A gearmotor of about 5 kg hangs, shaft up, under a 4 mm folded steel sheet and drives a toothed belt above it. This part reinforces the sheet there and centres the reducer. The reducer has a round 79 mm flange, a 60 mm pilot 3 mm high, and four M6 threads on a 70 mm circle. The sheet has only a 40 mm hole round the shaft, so it cannot locate the pilot. Four 6.6 mm holes in the sheet, on the same 70 mm circle, let the screws in from above. The belt drives the machine's carriage with up to 1,180 N, 29.5 mm above the reducer's flange, and its preload pulls on the shaft as well. Ribs and walls leave 45 mm round the shaft's axis on the tightest side. One per machine, 40 a year.

With the usual preload of half the peak, 590 N, in each strand, the belt can pull the shaft with up to 2 x 590 + 1,180 = 2,360 N. That tips the reducer with 2,360 x 0.0295 = 70 N m. Shared by screws 49.5 mm apart, that is about 700 N on each of two, which is easy for M6 but would flex a 4 mm sheet. A 6 mm pad welded under it brings the seat to 10 mm.

The pad is 82 mm square, 1.5 mm larger than the flange on each side, and stays inside the 45 mm that is free. Its corners are rounded to 5 mm.

The 60 mm bore goes right through, so the 3 mm pilot never bottoms and the flange sits flat. Bore and four 6.6 mm screw holes are milled in one set-up, because their common centre sets the shaft's place. S235 welds to the sheet without preparation. The pilot has only 0.04 mm of play in the bore, so after welding the bore is tried with a pilot and dressed where it binds. Bore and seat are then masked for painting: a coat of 0.06 mm would take 0.12 mm off the bore and shut the pilot out.

CAD program (CadQuery, mm):

```python
"""Drive pad."""

import cadquery as cq

CLEAR = {3: 3.4, 4: 4.5, 5: 5.5, 6: 6.6, 8: 9}
PAD_W, PAD_T = 82, 6  # the pad's side and thickness
X_GEAR = dict(pilot=60, circle=70, screw=6)

result = (
    cq.Workplane("XY")
    .rect(PAD_W, PAD_W)
    .extrude(PAD_T)
    .edges("|Z")
    .fillet(5)
    .faces(">Z")
    .workplane(origin=(0, 0, PAD_T))
    .hole(X_GEAR["pilot"])
    .faces(">Z")
    .workplane(origin=(0, 0, PAD_T))
    .polarArray(X_GEAR["circle"] / 2, 45, 360, 4)
    .hole(CLEAR[X_GEAR["screw"]])
)
```
